A tiny servo needs its output gear: 34 mN m at stall, 800 deg/s, ±90° of travel. Deck is z = 0, on the output axis.

- Driver, 4.15 mm away: 9 teeth, module 0.25, 25°, shift 0.23, tips 2.85, z 3.1 to 5.7. Ratio 24:9, backlash 0.025.
- Below: a gear's end at z 3.25.
- Sensor shaft from below, in its own close bearing: 1.1 over its knurl, flat 0.9 across, end at z 5.225. It must turn with the gear.
- Cover: ceiling z 5.6, then a 4.06 bore up to z 6.65. Round the bore a track, radius 3.05, reaches z 6.15 and spans 220°, centred opposite the driver at mid-travel. Its ends must stop the gear at ±95°. Float 0.075 each way.
- Horn: 28-tooth spline, 3.9 across, above the cover; its screw wants a 1.2 pilot.

300,000 a year, indoors.

Teeth, bearing, stop and horn spline must stay in line, so they are one PA6 moulding with all the outer forms in one mould half.

The 24-tooth wheel is 2.2 wide. Stall puts 34 / 3 = 11.3 N on a tooth, about 51 MPa at the root with a form factor of 0.4: a load for seconds. Dry PA6 yields near 80 MPa, but once it has taken up water from room air it yields near 45, so a stalled tooth is then 6 MPa over yield and can bend for good: PA6 misses the need. The gear must be moulded in acetal instead, which yields near 65 dry or damp, about a quarter above the 51; its cavity must allow for acetal's greater shrinkage. In room air the PA6 case swells and an acetal gear hardly does, which adds about 0.02 to the play at teeth and journal. The controller must cut a stall after 2 s, and gears that have lain in room air must stand repeated stalls before the mould is released.

A track of 220° and stops at ±95° leave 30° for the dog. It stands 0.55 above the wheel, on teeth that never reach the driver.

The 4.0 journal has 0.06 of play, because the sensor's shaft already locates the gear. That shaft presses into a 1.0 socket with a flat. The socket is 1.9 deep, so the gear stops on the shaft's end at the right height.

The spline is 2.6 high and tapers to 3.75, so horns start easily. The screw pilot is 3 deep and leaves 1.1 mm over the socket. A ring cored 1 mm deep thins the heavy hub.

The model, in CadQuery:

```python
"""Output gear. z = 0 is the wheel's underside, 3.325 above the deck; +x points away from the driver at mid-travel."""

import math
import cadquery as cq

lead_in = 0.15
knurl_press = 0.1
stack_centres = 4.15
module, pinion, wheel = 0.25, 9, 24
pressure_angle, pinion_shift = 25, 0.23
pinion_d, wheel_d = 2.85, 6.48
backlash, root_clearance = 0.025, 0.18


def step(start, length, angle):
    return (start[0] + length * math.cos(math.radians(angle)), start[1] + length * math.sin(math.radians(angle)))


end_float = 0.15
pad_h = 0.1
wheel_gap = 0.2  # between wheels that overlap, more than their end float
gear2_wheel = 0.7
gear3_wheel = 0.7
gear4_wheel = 1.2
gear3_pinion = wheel_gap + gear4_wheel + end_float
gear3_z = pad_h + gear2_wheel + wheel_gap
gear3_top = gear3_z + gear3_wheel + gear3_pinion
output_z = gear3_top + end_float / 2
output_wheel, journal_d = 2.2, 4
spline_teeth, spline_d, spline_root_d, spline_top_d, spline_h, spline_r = 28, 3.9, 3.6, 3.75, 2.6, 0.4
horn_hole_d, horn_hole_depth = 1.2, 3
coring_d, coring_hub_d, coring_depth = 4, 2.4, 1
key_depth = 1.9  # the socket's floor stops on the end of the potentiometer's shaft
dog_r = 3
dog_h = 0.55
dog_angle = 30
tower_h = 6.5
ring_h = 0.15
spline_z = tower_h + ring_h + 0.05
pot_shaft_d = 1.1
pot_key = 0.9


def sector(radius, angle):
    """A sector of a circle, symmetric about +x."""
    return (
        cq.Workplane("XY")
        .lineTo(*step((0, 0), radius, -angle / 2))
        .threePointArc((radius, 0), step((0, 0), radius, angle / 2))
        .close()
    )


def involute(angle):
    return math.tan(angle) - angle


def teeth_outline(teeth, shift, tip_d, mate_d):
    """Involute teeth, the first on +x. Each root is one arc, tangent to both flanks, that clears the tips of the mate."""
    angle = math.radians(pressure_angle)
    base_r = module * teeth / 2 * math.cos(angle)
    root_r = stack_centres - mate_d / 2 - root_clearance * module

    def roll(r):
        return math.acos(min(1, base_r / r))

    def half_tooth(r):
        return (math.pi / 2 + 2 * shift * math.tan(angle)) / teeth + involute(angle) - involute(roll(r))

    def flank(r, side, tooth=0):
        return step((0, 0), r, 360 * tooth / teeth + side * math.degrees(half_tooth(r)))

    foot_r = root_r  # where the root's arc leaves the flank
    for _ in range(30):
        half_gap = math.pi / teeth - half_tooth(foot_r)
        lean = half_gap + roll(foot_r)
        bottom_r = foot_r * (math.cos(half_gap) - math.sin(half_gap) * (1 - math.sin(lean)) / math.cos(lean))
        foot_r += (root_r - bottom_r) / 2
    radii = [base_r / math.cos(roll(foot_r) + (roll(tip_d / 2) - roll(foot_r)) * k / 8) for k in range(9)]
    outline = cq.Workplane("XY").moveTo(*flank(foot_r, -1))
    for k in range(teeth):
        outline = (
            outline
            .spline([flank(r, -1, k) for r in radii[1:]], includeCurrent=True)
            .lineTo(*flank(tip_d / 2, 1, k))
            .spline([flank(r, 1, k) for r in radii[-2::-1]], includeCurrent=True)
            .threePointArc(step((0, 0), root_r, 360 * (k + 0.5) / teeth), flank(foot_r, -1, k + 1))
        )
    return outline.close()


def wheel_outline():
    """The wheel's shift is what leaves the mesh its backlash at its centres."""
    angle, teeth = math.radians(pressure_angle), pinion + wheel
    working_angle = math.acos(module * teeth / 2 * math.cos(angle) / stack_centres)
    tight_shifts = (involute(working_angle) - involute(angle)) * teeth / (2 * math.tan(angle))
    shift = tight_shifts - pinion_shift - backlash / (2 * module * math.sin(angle))
    return teeth_outline(wheel, shift, wheel_d, pinion_d)


def key_flat():
    """What the flat takes off the end of the potentiometer's shaft."""
    return (
        cq.Workplane("XY")
        .box(pot_shaft_d, 2 * pot_shaft_d, key_depth, centered=(False, True, False))
        .translate((pot_key - pot_shaft_d / 2, 0, 0))
    )


journal_top = spline_z - output_z
top = journal_top + spline_h

gear = wheel_outline().extrude(output_wheel)
dog = sector(dog_r, dog_angle).extrude(output_wheel + dog_h)  # it stands on three teeth that never mesh
journal = (
    cq.Workplane("XY")
    .circle(journal_d / 2)
    .extrude(journal_top)
    .faces(">Z")
    .edges()
    .chamfer((journal_d - spline_d) / 3)
)

depth = (journal_d - spline_root_d) / 2
serrations = cq.Workplane("XY", origin=(0, 0, journal_top))  # 90 degree serrations
groove = (
    serrations
    .polyline([(spline_root_d / 2, 0), (spline_root_d / 2 + depth, -depth), (spline_root_d / 2 + depth, depth)])
    .close()
    .extrude(spline_h)
)
spline = cq.Workplane(
    obj=cq.Solid.makeCone(spline_d / 2, spline_top_d / 2, spline_h, pnt=cq.Vector(0, 0, journal_top))
)
spline = spline.faces(">Z").edges().fillet(spline_r)
for k in range(spline_teeth):
    spline = spline.cut(groove.rotate((0, 0, 0), (0, 0, 1), 360 * k / spline_teeth))

gear = gear.union(dog).union(journal).union(spline)

# pilot for the horn screw
gear = (
    gear.faces(">Z")
    .workplane(origin=(0, 0, top))
    .cskHole(horn_hole_d, horn_hole_d + 2 * lead_in, 90, depth=horn_hole_depth)
)

# socket for the potentiometer's shaft
socket = cq.Workplane("XY").circle((pot_shaft_d - knurl_press) / 2).extrude(key_depth).cut(key_flat())
mouth_r, throat_r = pot_shaft_d / 2 + lead_in, pot_key - (pot_shaft_d + knurl_press) / 2
mouth = cq.Workplane(obj=cq.Solid.makeCone(mouth_r, throat_r, mouth_r - throat_r))
coring = cq.Workplane("XY").circle(coring_d / 2).circle(coring_hub_d / 2).extrude(coring_depth)

result = gear.cut(socket).cut(mouth).cut(coring)
```
